Glass panes in an air shower's doors must be replaceable from the booth's side. This part holds one upright edge of a pane, the left one seen from the booth. A door has two panes, so 1,200 are needed a year.

- The glass sits in a soft channel that lines the opening, 10 mm wide. The part must press this channel from 9 thick down to 7.7.
- The pressed face of the channel is the datum for depth, and the middle of the glazed opening the datum for height.
- The door's stile offers a flat face with three M4 threads, 9.15 from the datum toward the booth, at heights of -250, 10 and 270.
- Similar strips along top and bottom leave 805 between them.
- When the door shuts, 6.8 kg of glass pushes toward this part.
- It is wiped with alcohol, and sleeves brush past.

Two faces have to meet at a right angle, one on the stile and one on the channel, so the part is a plain angle. I fold it from 1.52 mm stainless 304, laser cut, 804.6 long; 0.2 stays free at each end.

The leg is 10 high, the same as the channel's width, so it hides none of the view. The outside of the bend rounds off the 3 next to the stile, and the flat 6.7 beyond it press the channel to 7.7. The foot is 15 wide. A button head of 7.6 centred 9.15 from the pressed face then lies wholly on it and clears the bend.

The three holes are 5 for M4. They sit 10 above the middle, as the threads do, which gives this strip a top and a bottom. Their half millimetre of play lets the strip be pressed home to 7.7 before the screws are tightened. A tube would also hold the glass, but its screws would need access through two walls.

Left as the laser cuts them, the strip's edges would be sharp, and wiping hands and sleeves meet them. They are broken by 0.3 all round, on both faces, before the strip is folded.

CAD program (build123d, mm):

```python
"""Left inner bead. Upright, on the left as seen from the booth.

Drawn lying along x: +x is up on the door, and +y is toward the booth.
The face that presses the channel is y = 0, the stile's face z = 0, and the middle of the glazed opening x = 0.
"""

import math
from build123d import *

STOUT = 1.52
EDGE_BREAK = 0.3  # on cut edges that a hand meets
WIDE = {4: 5, 5: 6.5, 6: 7.5, 8: 11, 12: 16}  # clearance holes that meet a welded frame
HEIGHT = 2100
BASE_H = 40
ROOF_H = 80
CEILING = HEIGHT - ROOF_H
DOOR_GAP = 5
DOOR_FOOT = BASE_H + DOOR_GAP
DOOR_HEAD = CEILING - DOOR_GAP
LOW_RAIL = 100
MID_RAIL = 100
TOP_RAIL = 120
LIGHT_H = (DOOR_HEAD - DOOR_FOOT - LOW_RAIL - MID_RAIL - TOP_RAIL) / 2
MID_RAIL_Z = DOOR_FOOT + LOW_RAIL + LIGHT_H + MID_RAIL / 2
BEAD = 10
INNER_BEAD_W = 15
BEAD_SCREWS, BEAD_SCREW_Y = (-260, 0, 260), 13  # along each inner bead, and from the middle of the glass
STILE_Z = (DOOR_FOOT + DOOR_HEAD) / 2
GLAZING_SET = 7.7


def sheet_section(points, t, radii=None):
    """The section of a bent sheet. The points are the sharp corners of one face, and the metal lies to their left."""
    points = [Vector(*p) for p in points]
    ways = [(b - a).normalized() for a, b in zip(points, points[1:])]
    lefts = [Vector(-w.Y, w.X) for w in ways]
    with BuildSketch() as section:
        with BuildLine():
            for face in (0, t):
                last = points[0] + lefts[0] * face
                for k, corner in enumerate(points[1:-1]):
                    inner = radii[k] if radii else t
                    reach = inner + t if ways[k].cross(ways[k + 1]).Z > 0 else -inner
                    middle = (lefts[k] + lefts[k + 1]).normalized()
                    centre = corner + middle * (reach / middle.dot(lefts[k]))
                    arc = [centre + way * (face - reach) for way in (lefts[k], middle, lefts[k + 1])]
                    Line(last, arc[0])
                    ThreePointArc(*arc)
                    last = arc[2]
                Line(last, points[-1] + lefts[-1] * face)
            for k in (0, -1):
                Line(points[k], points[k] + lefts[k] * t)
        make_face()
    return section.sketch


def cut_edges(part, t):
    """The edges round the outline of a bent sheet, on both its faces."""
    cut = [face for face in part.faces() if any(math.isclose(edge.length, t) for edge in face.edges())]
    return [edge for face in cut for edge in face.edges() if not math.isclose(edge.length, t)]


def fold(plane, points, t, length, radii=None, edge_break=0):
    """A length of bent sheet, half of it to each side of the plane."""
    if edge_break:
        with BuildPart() as strip:
            fold(plane, points, t, length, radii)
            chamfer(cut_edges(strip.part, t), edge_break)
        add(strip.part)
    else:
        extrude(plane.offset(-length / 2) * sheet_section(points, t, radii), length, dir=plane.z_dir)


def holes(plane, spots, d, reach=5):
    """Round holes at the spots of a plane, as deep as the reach to each side of it."""
    with Locations(*[plane * Pos(*spot) for spot in spots]):
        Cylinder(d / 2, 2 * reach, mode=Mode.SUBTRACT)


length = LIGHT_H - 2 * BEAD - 0.4
off_centre = STILE_Z - MID_RAIL_Z

with BuildPart() as bead:
    fold(Plane.YZ, [(0, BEAD), (0, 0), (INNER_BEAD_W, 0)], STOUT, length, edge_break=EDGE_BREAK)
    holes(Plane.XY, [(x + off_centre, BEAD_SCREW_Y - GLAZING_SET / 2) for x in BEAD_SCREWS], WIDE[4])

result = bead.part
```
